The outer side of a toy robot's ball-shaped thigh is cut flat. A white disc dresses the flat so that it looks like the cover of a hip joint.

Datum: centre of the flat, z outward.
- The flat is a circle 12.3 mm across, on an ABS ball of 19.4 mm with walls of 1.3 mm.
- It has a 4.1 mm hole in its centre.
- The seam between the thigh's two halves crosses the flat from top to bottom. The disc must hide it.
- The face should look like a dial, with a mark toward the top.
- It should stand out 2 to 4 mm, with no sharp edge and no sink marks on the glossy face.
- Finger loads only, indoors.
- The quantity is 100,000 a year.

To hide the seam, the disc covers nearly the whole flat: 12.2 mm on 12.3 mm. It is 3 mm high, and the upper half of its edge slopes in by about 1.6 mm, so the ball's outline seems to run on into it.

A solid 3 mm disc would sink on its glossy face. I core it from behind with a ring-shaped groove and a hole up the spigot, both ending 1.6 mm below the face. A rim 1.4 mm wide remains to sit on the flat and take cement.

The wall between the hole and the groove also stands behind the face, and behind 1.6 mm it should be no more than about 1 mm. A groove that began at 6.4 mm and a 2.0 mm hole would leave a ring 2.2 mm thick, and the face would sink round its middle. So the groove begins at 4.0 mm, level with the spigot's root, and the hole is 2.4 mm. That leaves a wall of 0.8 mm at the root and 0.9 mm where it meets the face.

The spigot is 4.0 mm at its root and 3.8 mm at its tip. It centres the disc in the hole and is 1.3 mm long, just the thickness of the wall.

A shallow line and a round dimple make the dial and show which way is up. White ABS, injection moulded, matches the thigh and cements to it.

The model, in CadQuery:

```python
"""Thigh disc. +x is its top."""

import cadquery as cq

WALL = 1.6  # the face, over the groove and the hole
THIN = 1.3  # the thigh's wall, and so the spigot's length
SPIGOT_D = 4  # at its root
THIGH_DISC = (12.2, 3)


def turned(profile):
    """A (radius, height) polygon turned about z."""
    return cq.Workplane("XZ").polyline(profile).close().revolve(360, (0, 0, 0), (0, 1, 0))


r, height = THIGH_DISC[0] / 2, THIGH_DISC[1]
disc = turned([(0, height - WALL), (1.2, height - WALL), (1.2, -THIN), (SPIGOT_D / 2 - 0.1, -THIN), (SPIGOT_D / 2, 0), (r, 0), (r - 0.05, height - 1.5),
               (r - 1.6, height), (0, height)])
# The groove begins at the spigot's root: a thicker wall round the hole would sink the face
disc = disc.cut(turned([(SPIGOT_D / 2, 0), (r - 1.4, 0), (r - 1.8, height - WALL), (SPIGOT_D / 2 + 0.1, height - WALL)]))

face = cq.Workplane("XY", origin=(0, 0, height))
disc = disc.cut(face.moveTo(3.4, 0).circle(1.1 / 2).extrude(-0.5))
disc = disc.cut(face.moveTo((-3.6 + 2.2) / 2, 0).slot2D(3.6 + 2.2, 0.6).extrude(-0.2))

result = disc
```
